The horn and the launch lock of a satellite's antenna stand on a pedestal above the top deck. Heights are from the deck, radii from the antenna's axis.

1. Foot: six M5 threads in the deck at radius 142 mm, every 60 degrees from 0. Their screws have washers 15 mm across.
2. Top: carries an aluminium plate 200 mm across at height 167, held by six M4 screws from above at radius 91, every 60 degrees from 15.
3. A waveguide and leads pass up inside, within radius 82.
4. A sheet with a hole of radius 128 is lowered over the part and stays at height 70.
5. Load: 7 kg at 10 g along the axis, with 3 g across acting 360 mm up, and a steady lift of 200 N.
6. −40 to +60 °C, vacuum. Two a year.

First the load: 7 kg at 10 g plus the lift is 890 N, and 3 g across gives 74 N m at the foot. On a 3 mm wall that makes about 0.9 MPa in all, so strength does not call for metal. Printed in nylon powder, foot, wall and top rim come as one piece without a former, which suits two a year.

The wall tapers from radius 130 to 100. It passes the sheet's hole with 10 mm to spare and ends at the plate's own edge. The foot flange is 6 mm thick and reaches radius 152. Its 8.3 mm holes leave room for metal sleeves, because nylon would creep under a tight screw. The 15 mm washers hold the flange down over the sleeves; a bare M5 head, 8.5 mm across, would lap the nylon by only 0.1 mm.

The top rim is 12 mm thick, for melted-in M4 inserts, and its bore of radius 84 clears the leads. The six insert holes are 5.6 mm, which common M4 inserts need; 5 mm would be 0.6 mm too tight. They leave 4.2 mm of nylon to the bore. Both ends are open, so loose powder falls out.

CAD program (CadQuery, mm):

```python
"""Hub cone."""

import math
import cadquery as cq


def sin(degrees):
    return math.sin(math.radians(degrees))


def cos(degrees):
    return math.cos(math.radians(degrees))


def polar(radius, degrees):
    return radius * cos(degrees), radius * sin(degrees)


def ring_of(radius, count, first=0):
    return [polar(radius, first + 360 * k / count) for k in range(count)]


CONE_H, CONE_BASE_R, CONE_TOP_R, CONE_WALL, CONE_FLANGE_R, CONE_FLANGE_T, CONE_RIM_R, CONE_RIM_T = 167, 130, 100, 3, 152, 6, 84, 12
LOCK_PLATE_HOLES = ring_of(91, 6, 15)
CONE_HOLES, CONE_SLEEVE_D = ring_of(142, 6), 8  # metal sleeves take the screws' force off the plastic


def make_hub_cone():
    """The dielectric pedestal of the horn and the launch lock."""
    rim_z = CONE_H - CONE_RIM_T
    wall = [(CONE_BASE_R - CONE_WALL, 0), (CONE_FLANGE_R, 0), (CONE_FLANGE_R, CONE_FLANGE_T), (CONE_BASE_R, CONE_FLANGE_T), (CONE_TOP_R, CONE_H),
            (CONE_RIM_R, CONE_H), (CONE_RIM_R, rim_z), (CONE_TOP_R - CONE_WALL + 2, rim_z), (CONE_BASE_R - CONE_WALL, CONE_FLANGE_T)]
    return (
        cq.Workplane("XZ")
        .polyline(wall).close()
        .revolve(360, (0, 0), (0, 1))
        .copyWorkplane(cq.Workplane("XY", origin=(0, 0, CONE_FLANGE_T)))
        .pushPoints(CONE_HOLES)
        .hole(CONE_SLEEVE_D + 0.3)
        .copyWorkplane(cq.Workplane("XY", origin=(0, 0, CONE_H)))
        .pushPoints(LOCK_PLATE_HOLES)
        .hole(5.6, CONE_RIM_T)  # for M4 inserts
    )


result = make_hub_cone()
```
